In a robot joint, the thin steel cup of a strain wave gear is screwed to the output by its boss. A part is wanted under the screw heads to spread their force over that boss.

- Boss: 40 mm outside, 20 mm bore, eight 4.5 mm holes on a 30 mm circle.
- Screws: M4 cap heads, 7 mm across and 4 mm high, into the output.
- Peak torque: 176 N m, carried only by friction under the boss, with a coefficient of 0.5.
- Room inside the cup: 55 mm diameter, and 11 mm above the boss, heads included.
- Greased.
- Yearly need: 10.

Friction has to carry the whole torque, so the clamping force comes first: 176 / (0.5 × 0.015) = 23.5 kN, or 2.9 kN a screw. Under a 7 mm head with a 4.5 mm hole, that is 130 MPa. Steel takes it without denting, so the preload stays.

The ring is 2 mm C45, laser cut with all its holes in one pass, deburred on both faces and blackened. A burr left on would hold it off the boss and cost preload, or come loose in the gear. With the heads it stands 6 mm above the boss, inside the 11 mm allowed.

It measures 42 mm outside and 18 mm inside, 1 mm past both edges of the boss, so the whole face is covered. The eight holes are 4.5 mm, with 7 mm of steel between neighbours.

CAD program (CadQuery, mm):

```python
"""Clamp ring 25."""

import cadquery as cq

SIZE_25 = dict(boss=40, bore=20, out_pcd=30, out_holes=8, out_screw=(4, 14))
CLAMP_T = 2
CLEAR = {2: 2.4, 3: 3.4, 4: 4.5, 5: 5.5, 6: 6.6, 8: 9, 12: 12.5}

size = SIZE_25

ring = (
    cq.Workplane("XY")
    .circle(size["boss"] / 2 + 1)
    .circle(size["bore"] / 2 - 1)
    # The screws that hold the cup's boss, turned half a pitch from the x axis.
    .polarArray(size["out_pcd"] / 2, 180 / size["out_holes"], 360, size["out_holes"])
    .circle(CLEAR[size["out_screw"][0]] / 2)
    .extrude(CLAMP_T)
)

result = ring
```
